Lights for a camera hang on two flat hangers, and this part links each hanger to the light frame so that the frame can be raised by at least 25 mm to suit the work. With the datum where the hanger's outer face meets the plane of the frame's top, the hanger is 36 mm wide and has M4 threads 50 mm up, 9 mm to each side of the middle; the frame has M4 threads 19 mm outward, 12 mm to each side. Lights and frame weigh about 1.2 kg, shared by two such links, and 400 links are required per year.

An angle joins an upright face to a level one with a single bend. I make it from 3 mm 5052-H32, 44 mm wide, with a 60 mm upright leg and a 28 mm foot. It carries only 6 N, so the thickness is there to keep the lights from shaking when the belt starts.

Two upright slots, 4.5 mm wide with 30 mm between end centres, run from 22 to 52 mm above the frame. With the hanger's screws at 50 mm, the lights can go up by 28 mm and down by 2 mm. Two slots side by side also stop the frame from swinging about a single screw.

The foot has two plain holes for M4 screws from above. They lie 19 mm out from the hanger, clear of the bend. The blank is laser-cut with slots and holes, folded, and tumbled to smooth its edges. It stays bare.

The model, in CadQuery:

```python
"""Hanger leg."""

import cadquery as cq

SIDES = (-1, 1)
CLEARANCE = {3: 3.4, 4: 4.5, 5: 5.5, 6: 6.6, 8: 9}
BOX_HALF = 50
HANGER_T = 4
HANGER_X = 9
HANGER_SCREW_Z = (12, -62)
LEG_W, LEG_T, LEG_H, LEG_FOOT, LEG_SLOT, LEG_SCREW = 44, 3, 60, 28, 30, (12, 73)
LIGHTS_Z = -112
SCREW_D = 4

hole_d = CLEARANCE[SCREW_D]
slot_z = HANGER_SCREW_Z[1] - LIGHTS_Z + 2 - LEG_SLOT / 2
screw_y = BOX_HALF + HANGER_T - LEG_SCREW[1]

# Folded strip, with an inside radius of LEG_T at the bend
leg = (
    cq.Workplane("YZ")
    .workplane(offset=-LEG_W / 2)
    .polyline([(0, 0), (0, LEG_H), (-LEG_T, LEG_H), (-LEG_T, LEG_T), (-LEG_FOOT, LEG_T), (-LEG_FOOT, 0)])
    .close()
    .extrude(LEG_W)
)
leg = leg.edges(cq.selectors.NearestToPointSelector((0, -LEG_T, LEG_T))).fillet(LEG_T)
leg = leg.edges(cq.selectors.NearestToPointSelector((0, 0, 0))).fillet(2 * LEG_T)

# Slots for the hanger screws
slots = (
    cq.Workplane("XZ")
    .pushPoints([(i * HANGER_X, slot_z) for i in SIDES])
    .slot2D(LEG_SLOT + hole_d, hole_d, 90)
    .extrude(LEG_T)
)

# Clearance holes for the light frame screws
holes = (
    cq.Workplane("XY")
    .pushPoints([(i * LEG_SCREW[0], screw_y) for i in SIDES])
    .circle(hole_d / 2)
    .extrude(LEG_T)
)

result = leg.cut(slots).cut(holes)
```
